- Closes the rear of a small stepper motor, centres the rotor's rear bearing and lets the leads out.
- Datum: the stator's rear face on the axis, z rearward. The motor ends at z = 7.5.
- Stator: 28 square, bore 16 H6. Rotor air gap 0.06 mm.
- Bearing: outside 13, from z = -0.85 to 4.15.
- Preload ring behind it: M13.5 x 0.5, 2.8 long with a 0.6 plain nose. It must be able to go 0.8 further in.
- Four M2.5 x 26 tie screws on a 23 square, reaching 20.8 past the datum; heads 4.4 x 1.7.
- Lead outlet, on one side: neck 14.2 wide, up to z = 6.15. Two 1.9 posts, 12 from the axis and 7.15 either way, must take the leads' pull. Its board reaches in to 8.9 from the axis. The closed cap must hold the outlet down to within 0.05, so that it pinches the leads.
- Coil ends: from 9 off the axis out to an octagon 24.5 across flats; 2.8 high, with wires over them up to z = 3.5.
- Thrust: 82.5 N at its peak, rearward, through the ring; at rest the ring carries the 20 N preload.
- 2,000 a year.

Bearing and stator bore have to share one axis within hundredths. I turn the 13 mm seat and a 16 js6 register, 1.5 long, in one chucking. The seat runs right through, and its outer 3.55 mm is tapped for the preload ring, just deep enough for its 0.8 of travel.

Everything else is shape: thin walls, an octagonal room 6.2 deep, a bearing boss and four corner recesses. At this volume I die cast that in A380 and leave the outside as cast, under paint. The floor is 1.3 thick.

The tie screws' heads lie 2.3 deep in the corners, 0.6 below the rear face, on a seat at z = 5.2 that gives the screws their reach.

The window is milled, 14.3 wide and as deep as the room, which gives the outlet's neck 0.05 a side. Behind the wall it widens to 16.3, with round pockets of 2 mm. The jambs left in front of them hold the outlet's posts against a pull.

CAD program (CadQuery, mm):

```python
"""Rear cap. The bearing's seat runs through, and its outer end is tapped for the preload ring."""

import math
import cadquery as cq

MOUTH = 0.15  # chamfer at the mouth of the ring's thread
LEAD_IN = 0.3  # chamfer on the bearing's seat and the register
WIDTH = 28
JOURNAL_D = 4  # the bearing's bore
MOTOR_L, CORNER_R = 32.2, 2.5
BOLT_SQUARE = 23
BOLT_HOLES = [(x * BOLT_SQUARE / 2, y * BOLT_SQUARE / 2) for x, y in ((1, 1), (-1, 1), (-1, -1), (1, -1))]
CORNER_NOTCH = 5  # the recesses for the tie screws' heads
SHEET = 0.35
STATOR_SHEETS = 50
STACK_L = SHEET * STATOR_SHEETS
FRONT_CAP_L = 7.2
REAR_CAP_L = MOTOR_L - FRONT_CAP_L - STACK_L
STACK_FRONT, STACK_REAR = -FRONT_CAP_L, -FRONT_CAP_L - STACK_L  # these, STACK_MID and the _Y values count from the motor's front face, rearward negative
STACK_MID = (STACK_FRONT + STACK_REAR) / 2
TIE_HOLE, TIE_RECESS = 2.7, 2.3
POLES = 8
BORE_D = 16
SLEEVE_L = 15.8
MOTOR_BEARING = (JOURNAL_D, 6.9, 13, 5)
REAR_BEARING_Y = STACK_MID - SLEEVE_L / 2
RING_Y = REAR_BEARING_Y - MOTOR_BEARING[3]
RING_D = 13.5
RING_NOSE = 0.6
RING_TRAVEL = 0.8
RING_THREAD = MOTOR_L + RING_Y - RING_NOSE + RING_TRAVEL  # in the rear cap
CAP_DRAFT, CORE_DRAFT = 1, 2.5
CAP_ROOM, CAP_ROOM_R, CAP_FILLET = 12.7, 1.5, 0.5
REAR_ROOM_L = 6.2
BOSS_D, BOSS_SETBACK = 16.6, 0.2
REGISTER_D, REGISTER_H = BORE_D, 1.5  # js6 in the honed H6 bore, and turned in one chucking with the bearing's seat
CAP_ROUND = 0.4
RECESS_BLEND = 0.8
CAP_SEAT_D = MOTOR_BEARING[2]
WINDOW_W, WINDOW_L = 14.3, REAR_ROOM_L
KEY_X, KEY_D = -12, 2  # two posts stand behind the window's jambs and take the pull of the leads
BOARD_X1 = -8.9


def turned(*profile):
    """A solid of revolution about z through (r, z) corners."""
    return cq.Workplane("XZ").polyline(profile).close().revolve(360, (0, 0), (0, 1))


def plain_hole(d, depth, mouth=MOUTH):
    return turned((0, 0), (d / 2 + mouth, 0), (d / 2, -mouth), (d / 2, -depth), (0, -depth))


def head_recess():
    """Room for a corner screw's head: round toward the axis, open to the two sides."""
    middle = BOLT_SQUARE / 2 + CORNER_NOTCH
    outline = cq.Sketch().rect(3 * CORNER_NOTCH, 3 * CORNER_NOTCH).vertices().fillet(CORNER_NOTCH / 2)
    return (
        cq.Workplane("XY", origin=(middle, middle, REAR_CAP_L - TIE_RECESS))
        .placeSketch(outline)
        .extrude(TIE_RECESS + 1, taper=-2 * CORE_DRAFT)
    )


def cap_shell(length, room):
    """A cap as cast, without its holes: z = 0 lies on the stack, the floor is at the top."""
    corner = CAP_ROOM / math.cos(math.pi / POLES)
    angles = [(2 * i + 1) * math.pi / POLES for i in range(POLES + 1)]
    octagon = (
        cq.Sketch()
        .polygon([(corner * math.cos(a), corner * math.sin(a)) for a in angles])
        .vertices()
        .fillet(CAP_ROOM_R)
    )
    boss_r = BOSS_D / 2
    boss_top_r = boss_r + room * math.tan(math.radians(CORE_DRAFT))
    hollow = (
        cq.Workplane("XY")
        .placeSketch(octagon)
        .extrude(room, taper=CORE_DRAFT)
        .cut(turned((0, 0), (boss_r, 0), (boss_top_r, room), (0, room)))
        .faces(">Z")
        .edges()
        .fillet(CAP_FILLET)
    )
    outline = cq.Sketch().rect(WIDTH, WIDTH).vertices().fillet(CORNER_R)
    return cq.Workplane("XY").placeSketch(outline).extrude(length, taper=CAP_DRAFT).cut(hollow)


def register():
    """The end of the bearing boss that stands into the stator's bore."""
    r = REGISTER_D / 2
    return turned((0, BOSS_SETBACK), (r, BOSS_SETBACK), (r, LEAD_IN - REGISTER_H), (r - LEAD_IN, -REGISTER_H), (0, -REGISTER_H))


def is_upright(edge):
    """An edge where a head recess opens through the cap's side."""
    c = edge.Center()
    return (
        abs(c.z - (REAR_CAP_L - TIE_RECESS / 2)) < TIE_RECESS / 4
        and max(abs(c.x), abs(c.y)) > WIDTH / 2 - RECESS_BLEND
    )


def rear_shell():
    shell = cap_shell(REAR_CAP_L, REAR_ROOM_L)
    recess = head_recess()
    for i in range(4):
        shell = shell.cut(recess.rotate((0, 0, 0), (0, 0, 1), 90 * i))
    shell = shell.edges().filter(is_upright).fillet(RECESS_BLEND)
    return shell.faces(">Z").edges().fillet(CAP_ROUND)


seat = (
    plain_hole(CAP_SEAT_D, REAR_CAP_L + REGISTER_H, LEAD_IN)
    .rotate((0, 0, 0), (1, 0, 0), 180)
    .translate((0, 0, -REGISTER_H))
)
ring_thread = plain_hole(RING_D, RING_THREAD).translate((0, 0, REAR_CAP_L))
tie_holes = cq.Workplane("XY").pushPoints(BOLT_HOLES).circle(TIE_HOLE / 2).extrude(REAR_CAP_L)

# the window for outlet and board, wider behind its jambs
jamb, key_r = WINDOW_W / 2, KEY_D / 2
bow = key_r * math.sqrt(0.5)
window = (
    cq.Workplane("XY")
    .moveTo(-WIDTH, -jamb)
    .lineTo(KEY_X - key_r, -jamb)
    .threePointArc((KEY_X - bow, -jamb - bow), (KEY_X, -jamb - key_r))
    .lineTo(BOARD_X1, -jamb - key_r)
    .lineTo(BOARD_X1, jamb + key_r)
    .lineTo(KEY_X, jamb + key_r)
    .threePointArc((KEY_X - bow, jamb + bow), (KEY_X - key_r, jamb))
    .lineTo(-WIDTH, jamb)
    .close()
    .extrude(WINDOW_L)
)

result = (
    rear_shell()
    .cut(cq.Workplane("XY").circle(BOSS_D / 2 + 1).extrude(BOSS_SETBACK))
    .union(register())
    .cut(seat)
    .cut(ring_thread)
    .cut(tie_holes)
    .cut(window)
)
```
